Design the lower right-hand cover of a benchtop instrument with mains and 24 V electrics inside. The steel chassis carries all loads; this part closes the side. Sizes in mm: x from the middle, y rearward from the footprint's middle, z above the bench.
- Chassis side: outer face at x 150, with screw holes at y −110 and 10, z 60 and 128, reached from inside.
- Front cover: outer face at y −150, ending at x 150.8. Its lower edge is an arc of radius 2,300, lowest at z 21 in the middle, to be continued here.
- Deck above: begins at z 152.5 and reaches x 168, which this cover may not pass.
- Rear cover: begins at y 31.4, with its outer face at x 157. No gap may show at the step between the two.
- Must not feed a flame; wiped with 70% ethanol.
- Quantity: 1,000 a year.

The cover has to bridge from the chassis at x 150 to an outer face at x 167.5 and turn the corner to the front, so it is a dish about 16 mm deep. Moulding gives that shape in one piece, in flame-retardant PC-ABS with 2.5 mm walls (2.3 mm at the rear, between its two drafted faces). The front and lower corners have 16 mm radii. The top is left open, as the deck covers it.

The rear wall reaches in to x 151.4. That is 5.6 mm behind the rear cover's outer face, so the step between them stays closed to the eye. The gate sits on this hidden edge.

Four cored bosses, 15 mm long, stand on the chassis and take tapping screws from inside, so the outside has no screw heads. The bosses reach 1.4 mm further in than the rim. Only they touch the steel, and a slightly warped rim does not push the cover out of line. Edges along the mould's pull have 0.75 degrees of draft.

CAD program (build123d, mm):

```python
"""Right base side."""

from functools import cache
from math import radians, tan
from build123d import *

FRONT, SHELL_BACK, BACK, HALF, TOP = -150, 31, 152, 167.5, 320
WALL, DRAFT, GAP, EDGE_R, CROWN_R = 2.5, 0.75, 0.4, 16, 2300
INSIDE_R = 1  # behind edges that are sharp outside
SEAM_X = 151
BASE_LOW = 21
BAND_LOW = 152.5
DECK_Z = 170
STEP_FRONT = -124
SIDE_RIM = SEAM_X + GAP
BUTTON_Z = 126
STATUS_X = -113
STATUS_Y = -120
STATUS_Z = 282
SHEET = 1.5
PCB = 1.6
STANDOFF = 8
WASHER = 0.5
PAN, SIDE, REAR, NOSE = 27, 150, 145, -138  # outer faces of the chassis
FLOOR = PAN + SHEET
CHEEK_Y = 25
ROCKER_PIN_Y = -133
ROCKER_HALF = 22
HOOK_X = 61
PIVOT_Y = 85
PIVOT_Z = 175
ARM = 110
LID_PAN = 176
LIP_Z = 201.5
RIB_X = 148
RIB_FRONT = -123
RIB_TOP = 304
LID_FLOOR = LID_PAN + SHEET
STRUT_Y = 45
BLOCK_Y = -40
SINK_Z = 141
DUCT_HALF = 60
THROAT = 48
BAFFLE_Y = -103.5
FAN_Z = 79
PAD = 0.2
PELTIER_T = 3.8
BASE_T = 1
BLOCK_H = 7.5
BLOCK_LOW = 2 * PAD + PELTIER_T + BASE_T
PLATE_H = 9.8
PLATEN_Z = SINK_Z + BLOCK_LOW + BLOCK_H + PLATE_H
BEAM = 60
BODY = 35
BODY_WALL = 6
BODY_H = 78
CAP_T = 3
LAMP_Z = 100
HEAD_L = 52
HEAD_W = 34
HEAD_TOP = 117
SPIGOT_D = 24
SPIGOT_L = 6
TUBE_L = 82
FILTER_PITCH = 20
CARRIER_Y = BODY + 8
CARRIER_T = 10
STEM = 12
RAIL_Z = 36
LEAD_Z = 15
STEPPER_X = 58
CAMERA_Y = 83
SHIFT = 2 * FILTER_PITCH
HOME_H = 5
BOARDS = {
    "Controller": ((0, 0), (180, 105), [(x, y) for x in (22, 110, 174) for y in (6, 99)], 3.2),
    "Optics board": ((-85, -24), (85, 24), [(x, y) for x in (-79, 79) for y in (-18, 18)] + [(0, -18)], 3.2),
    "LED board": ((-24, -24), (50, 24), [(0, -18.5), (0, 18.5)], 4.3),
    "Status board": ((-17, -27), (55, 17), [(-7, -21), (24, 10)], 3.2)}
REED_HOLE = 7
INLET_T = 2.5
SUPPLY_Z = 190
INLET_X = -105
INLET_Z = 80
RIGHT, LEFT, AFT, FORE, UP, DOWN = (1, 0, 0), (-1, 0, 0), (0, 1, 0), (0, -1, 0), (0, 0, 1), (0, 0, -1)
XY, XZ, YZ, CUT, KEEP = Plane.XY, Plane.XZ, Plane.YZ, Mode.SUBTRACT, Mode.INTERSECT
UNDER = (Align.CENTER, Align.CENTER, Align.MAX)


def seats(way, *points):
    """Places whose z axis points that way."""
    return [Plane(point, z_dir=way).location for point in points]


def pairs(way, *points):
    """Seats on the right, then their mirror images on the left."""
    return seats(way, *points) + seats((-way[0], *way[1:]), *[(-x, y, z) for x, y, z in points])


def four(x, y, z=0):
    return [Pos(a, b, z) for a in (x, -x) for b in (y, -y)]


def within(frames, places):
    return [frame * place for frame in frames for place in places]


THERMAL, OPTICS, PLATEN = (Pos(0, BLOCK_Y, z) for z in (SINK_Z, LID_FLOOR, PLATEN_Z))
RAIL = OPTICS * Pos(0, BODY, RAIL_Z) * Rot(-90, 0, 0)
DRIVE = OPTICS * Pos(STEPPER_X, CARRIER_Y + CARRIER_T / 2)
STEPPER = DRIVE * Pos(SHEET, 0, LEAD_Z) * Rot(0, -90, 0)
CAMERA = OPTICS * Pos(0, CAMERA_Y + SHEET, BEAM) * Rot(90, 0, 0)
HOME = OPTICS * Pos(2 - SHIFT - STEM, CARRIER_Y + CARRIER_T / 2, 0)
FAN_AT, SUPPLY = (Pos(0, REAR - SHEET, z) * Rot(90, 0, 0) for z in (FAN_Z, SUPPLY_Z))
INLET = Pos(INLET_X, REAR, INLET_Z) * Rot(-90, 0, 0)
TUBES = [OPTICS * Plane((s * (HEAD_L / 2 - SPIGOT_L), 0, LAMP_Z), FORE, (s, 0, 0)).location for s in (1, -1)]
BRACKETS, ANCHORS = ([Pos(s * x, y, FLOOR) * Rot(0, 0, 90 - s * 90) for s in (1, -1)] for x, y in ((ROCKER_HALF + 0.3, ROCKER_PIN_Y), (ARM - SHEET, STRUT_Y)))
SWITCHES = [Pos(x, CHEEK_Y + SHEET, 175) * Rot(-90, 0, 0) for x in (126, -126)]
BOARD_AT = {
    "Controller": [Plane((SIDE - STANDOFF, REAR - 2.5, 45), FORE, LEFT).location],
    "Optics board": [Pos(0, -106, LID_PAN + STANDOFF)],
    "LED board": within(TUBES, [Pos(0, 0, TUBE_L + PCB) * Rot(180, 0, 0)]),
    "Status board": [Pos(STATUS_X, STATUS_Y + PCB, STATUS_Z) * Rot(90, 0, 0)]}


def board_holes(name, z, turn=0):
    return within(BOARD_AT[name], [Pos(x, y, z) * Rot(turn, 0, 0) for x, y in BOARDS[name][2]])


M3, SHORT_M3, TAPPING = "ISO7380 M3x6", "ISO7380 M3x5", "TAPPING 2.9x9.5"
SCREWS = {  # standard, and the seats of the heads
    "Plinth screw": (TAPPING, pairs(UP, (120, -110, FLOOR), (135, 105, FLOOR))),
    "Front screw": (TAPPING, pairs(AFT, *[(139, NOSE + SHEET, z) for z in (102, 140)])),
    "Base side screw": (TAPPING, pairs(LEFT, *[(SIDE - SHEET, y, z) for y in (-110, 10) for z in (60, 128)])),
    "Bracket screw": (M3, within(BRACKETS, [Pos(12, y, SHEET) for y in (-4.5, 4.5)])),
    "Anchor screw": (M3, within(ANCHORS, [Pos(7.5, y, SHEET) for y in (-11, 11)])),
    "Button screw": ("ISO7380 M3x8", seats(AFT, *[(0, STEP_FRONT + SHEET, BUTTON_Z - z) for z in (0, 30)])),
    "Baffle screw": (M3, pairs(UP, (48, BAFFLE_Y - 8, FLOOR + SHEET))),
    "Duct screw": (M3, pairs(UP, *[(DUCT_HALF + 8, y, FLOOR + SHEET) for y in (-85, 100)])),
    "Sink screw": ("ISO4762 M3x16", within([THERMAL], four(THROAT + 5, 48))),
    "Controller screw": (M3, board_holes("Controller", PCB)),
    "Panel screw": (M3, pairs(RIGHT, *[(SIDE, REAR - 11, z) for z in (39, 215)])),
    "Supply screw": (M3, within([SUPPLY * Rot(180, 0, 0)], four(105, 30, SHEET))),
    "Fan screw": ("TAPPING 4.8x13", within([FAN_AT * Rot(180, 0, 0)], four(41.25, 41.25, SHEET))),
    "Inlet screw": (M3, within([INLET], [Pos(x, 0, INLET_T) for x in (-20, 20)])),
    "Cover screw": ("ISO7380 M3x10", pairs(AFT, *[(132, BACK, z) for z in (42, 222)])),
    "Deck screw": ("ISO10642 M3x8", pairs(UP, (115, -75, DECK_Z), (133, 8, DECK_Z))),
    "Cheek screw": ("ISO7380 M3x12", within(SWITCHES, [Rot(180, 0, 0) * Pos(0, REED_HOLE, SHEET)])),
    "Pivot screw": ("ISO7380 M5x12", pairs(RIGHT, (SIDE, PIVOT_Y, PIVOT_Z))),
    "Striker screw": ("ISO4017 M3x6", pairs(FORE, (HOOK_X, NOSE - SHEET, 187))),
    "Shroud screw": ("ISO7380 M3x10", within([OPTICS * Rot(180, 0, 0)], four(20, BODY - BODY_WALL / 2, SHEET + 2))),
    "Cap screw": ("ISO7380 M3x8", within([OPTICS], four(20, BODY - BODY_WALL / 2, BODY_H + CAP_T))),
    "Head screw": ("ISO7380 M3x10", within([OPTICS * Rot(180, 0, 0)], four(HEAD_L / 2 - 4, HEAD_W / 2 - 4, -BODY_H))),
    "Splitter screw": ("ISO7380 M3x8", within([OPTICS], pairs(UP, (12, 22.5, BODY_H + CAP_T)))),
    "Wedge screw": ("ISO7380 M3x10", within([OPTICS], pairs(UP, (6, 0, HEAD_TOP)))),
    "Tube screw": ("ISO4026 M3x5", within([OPTICS], pairs(UP, ((HEAD_L - SPIGOT_L) / 2, 0, LAMP_Z + SPIGOT_D / 2 + 4.98)))),
    "LED screw": ("ISO7380 M3x8", board_holes("LED board", -WASHER, 180)),
    "Rail screw": ("ISO4762 M2x6", within([RAIL], [Pos(x, 0, 2.5) for x in (-22.5, 22.5)])),
    "Carrier screw": ("ISO4762 M2x12", within([RAIL], four(4, 6, CARRIER_Y + CARRIER_T - BODY))),
    "Stepper screw": ("ISO4762 M2x4", within([STEPPER], four(8, 8, SHEET))),
    "Drive screw": (SHORT_M3, within([DRIVE], [Pos(11, y, SHEET) for y in (-16, 16)])),
    "Home screw": ("ISO7380 M3x8", [HOME * Pos(0, 0, HOME_H)]),
    "Camera screw": (M3, within([CAMERA], four(17, 17, SHEET))),
    "Stand screw": (SHORT_M3, within([OPTICS], pairs(UP, (29, CAMERA_Y + 14, SHEET)))),
    "Optics board screw": (M3, board_holes("Optics board", PCB)),
    "Status screw": ("TAPPING 2.9x13", board_holes("Status board", 0, 180)),
    "Lid top screw": (TAPPING, pairs(DOWN, *[(138, y, RIB_TOP - SHEET) for y in (-85, -35)])),
    "Lid front screw": (TAPPING, pairs(AFT, *[(138, RIB_FRONT + SHEET, z) for z in (218, 285)])),
    "Lid side screw": (TAPPING, pairs(LEFT, *[(RIB_X - SHEET, y, z) for y in (-105, -35) for z in (215, 285)])),
    "Hood screw": (M3, pairs(DOWN, *[(137, y, LIP_Z - SHEET) for y in (-108, -55)]))}


def under(*names, frame=Location()):
    """The seats of these screws, as seen from a piece that stands at frame."""
    return [frame.inverse() * seat for name in names for seat in SCREWS[name][1]]


def pad(sketch, plane, start, end, taper=0, mode=Mode.ADD):
    """Extrudes a sketch on one of the three main planes, from start to end along the third axis."""
    axis = Vector(*map(abs, plane.z_dir))
    solid = extrude([f if f.normal_at().Z > 0 else -f for f in sketch.faces()], abs(end - start), taper=taper, mode=Mode.PRIVATE)
    if (end - start) * axis.dot(plane.z_dir) < 0:
        solid = solid.mirror(XY)
    return add(Pos(axis * start) * plane.location * solid, mode=mode)


def prism(plane, start, end, *corners, r=0, taper=0, mode=Mode.ADD):
    """Extrudes a polygon, or the rectangle between two corners; r rounds it."""
    if len(corners) == 2:
        (a, b), (c, d) = corners
        corners = (a, b), (c, b), (c, d), (a, d)
    with BuildSketch() as outline:
        Polygon(*corners, align=None)
        if r:
            fillet(outline.vertices(), r)
    return pad(outline.sketch, plane, start, end, taper, mode)


def bosses(places, skin, drop=SHEET, length=24, cored=24, draft=0.6):
    """Cored bosses for screws, from drop under each head to the wall; skin ends inside that wall."""
    lean = tan(radians(draft))
    with BuildPart() as boss:
        with Locations((0, 0, -drop)):
            Cone(3 + length * lean, 3, length, align=UNDER)
            Cone(1.2 - cored * lean, 1.2, cored, align=UNDER, mode=CUT)
    add([solid for place in places if (stub := place * boss.part & skin) for solid in stub.solids()])


@cache
def base_body(inset=0):
    half, low = HALF - inset, BASE_LOW + inset
    with BuildPart() as body:
        with BuildSketch(XZ) as section:
            with BuildLine():
                arc = ThreePointArc(*[(x, low + x * x / (2 * CROWN_R)) for x in (-half, 0, half)])
                Polyline(arc @ 1, (half, DECK_Z), (-half, DECK_Z), arc @ 0)
            make_face()
            fillet(section.vertices().group_by(Axis.Y)[0], EDGE_R - inset)
        extrude(amount=HALF, both=True)
        prism(XY, 0, TOP, (-half, FRONT + inset), (half, BACK), r=EDGE_R - inset, mode=KEEP)
    return body.part


left = False
body = base_body
low = 0
high = BAND_LOW - 0.1
rim = SIDE_RIM
screws = "Base side screw"
left = left

with BuildPart() as room:
    add(body(WALL))
    split(bisect_by=Plane((HALF, SHELL_BACK - WALL, 0), z_dir=Vector(FORE).rotate(Axis.Z, -DRAFT)))
    fillet(room.faces().sort_by(Axis.Y)[-1].edges(), INSIDE_R)
with BuildPart() as panel:
    add(body())
    prism(YZ, SIDE_RIM, HALF + 1, (FRONT - 5, low), (SHELL_BACK, high), taper=DRAFT, mode=KEEP)
    add(room.part, mode=CUT)
    add(body(WALL).split(YZ.offset(rim), Keep.BOTTOM), mode=CUT)
    bosses(under(screws)[:4], body(WALL / 2))
    if left:
        mirror(about=YZ, mode=Mode.REPLACE)

result = panel.part
```
